When a coordinate is set on a jig grinder, the slide is locked by pinching a thin steel strap under a shoe. This screw tightens the shoe.
- Fingers only, no tool; a quarter turn should free the slide.
- Grinding pushes the slide with 50 N. With friction on both faces of the strap and the shoe's leverage, the screw must press with at least 300 N.
- The shoe's front is 10 mm from the slide's face and has a 9 mm hole.
- The slide, of grey iron, has an M8 thread 20 mm deep.
- Free room: 21 mm round the axis, out to 58 mm from the slide's face. To the left and right, 40 mm from the axis are free for the fingers.
- Used many times a day, in dry grinding dust.
- Two on each machine, 240 a year.

A plain knurled screw does this job: turned in one piece from steel C45, then blackened against rust.

The head is 34 mm across, which leaves 4 mm round it in the free room, and 23 mm for the fingers on its left and right. For 300 N an M8 thread needs about 0.2 x 8 x 300 = 480 N mm, or 480 / 17 = 28 N at the rim, well within finger strength.

A 15 mm neck, 24 mm long, holds the head off the shoe so that fingers get behind it. The neck's end is also the shoulder that presses on the shoe; inside its 0.5 mm chamfer it covers the 9 mm hole with 2.5 mm to spare all round. The head ends 46 mm from the slide.

The thread enters the slide by 14 mm, 1.75 diameters, which suits grey iron and daily use, and stays 6 mm off the bottom of the hole. The weakest place is the 6.1 mm relief under the shoulder: 300 / 29.5 = 10 MPa.

The model, in CadQuery:

```python
"""Slide clamp screw. The thread and the knurl on the head's rim are not drawn."""

import cadquery as cq

d, pitch = 8, 1.25
tip, shoulder = -14, 10

# radius of the relief under the shoulder, and where it begins
root = d / 2 - 0.75 * pitch
relief = shoulder - max(2 * pitch, 2)

result = (
    cq.Workplane("XZ")
    .moveTo(0, tip)
    .lineTo(root, tip)
    .lineTo(d / 2, tip + 0.75 * pitch)
    .lineTo(d / 2, relief - 0.75 * pitch)
    .lineTo(root, relief)
    .lineTo(root, shoulder)
    .lineTo(7.5 - 0.5, shoulder)
    .lineTo(7.5, shoulder + 0.5)
    .lineTo(7.5, 34 - 2)
    .tangentArcPoint((2, 2))
    .lineTo(17 - 1, 34)
    .lineTo(17, 34 + 1)
    .lineTo(17, 46 - 1)
    .lineTo(17 - 1, 46)
    .lineTo(0, 46)
    .close()
    .revolve(360, (0, 0, 0), (0, 1, 0))
)
```
